- Closes the round opening through which the shoulder joint's screws are tightened in a welding robot's cast aluminium arm.
- The opening is a machined bore of 128 mm with a chamfered mouth. Around it lies a flat ring out to 160 mm, with enough metal behind it for M5 threads 14 deep.
- Inside, the nearest screw head is 38 mm below the ring's face. A grease nipple sits in the middle, so the cover comes off for service.
- Spatter and grinding dust outside; no load beyond a knock.
- The arm swings, so low weight helps.
- Quantity: 20 a year.

A plain disc would keep the dust out, but it would have to be held in place while the first screw goes in. I add a spigot 127.8 mm across and 4 mm deep, which centres the cap in the 128 bore with 0.1 mm all round.

The shape is round throughout, so it is turned from 6061, which matches the arm and shrugs off spatter better than plastic. The rim is 4 mm thick and 156 across, 2 mm inside the edge of the arm's ring. The middle is dished outward by 6 mm and kept at 4 mm thick, hollow behind, so the cap stays light.

Four 5.5 mm holes lie on a 143 mm circle, about midway between bore and edge. M5 × 14 screws leave 10 mm in the casting, two diameters, which suits aluminium threads that are opened for greasing.

The part in build123d (millimetres):

```python
"""Shoulder cap. Closes the lower arm over a reducer's screws."""

import math
from build123d import *

CLEAR = {3: 3.4, 4: 4.5, 5: 5.5, 6: 6.6, 8: 9, 10: 11, 12: 13.5, 16: 17.5, 20: 22}  # clearance holes, ISO 273
LEAD_IN = 0.5  # chamfer on bores and spigots
LOWER_ARM = 570
CAPS = {60: dict(at=0, d=156, way=128, top=72, pcd=143), 25: dict(at=LOWER_ARM, d=120, way=92, top=62, pcd=107)}
UP = (Align.CENTER, Align.CENTER, Align.MIN)


def circle(d, n, start=0):
    return [polar(d / 2, start + 360 * k / n) for k in range(n)]


def polar(r, angle):
    return (r * math.cos(math.radians(angle)), r * math.sin(math.radians(angle)))


def holes(points, d, z0, z1, on=Location()):
    """Takes holes of diameter d out of the part being built, from z0 to z1 of that frame."""
    with Locations(*[on * Pos(x, y, min(z0, z1)) for x, y in points]):
        Cylinder(d / 2, abs(z1 - z0), align=UP, mode=Mode.SUBTRACT)


size = 60

cap = CAPS[size]
r, way = cap["d"] / 2, cap["way"] / 2 - 0.1
with BuildPart() as lid:
    with BuildSketch(Plane.XZ):
        Polygon((0, 6), (way - 14, 6), (way - 4, -4), (way - LEAD_IN, -4), (way, LEAD_IN - 4), (way, 0), (r, 0), (r, 3), (r - 1, 4), (way, 4), (way - 12, 10), (0, 10), align=None)
    revolve(axis=Axis.Z)
    holes(circle(cap["pcd"], 4, 45), CLEAR[5], 0, 4)

result = lid.part
```
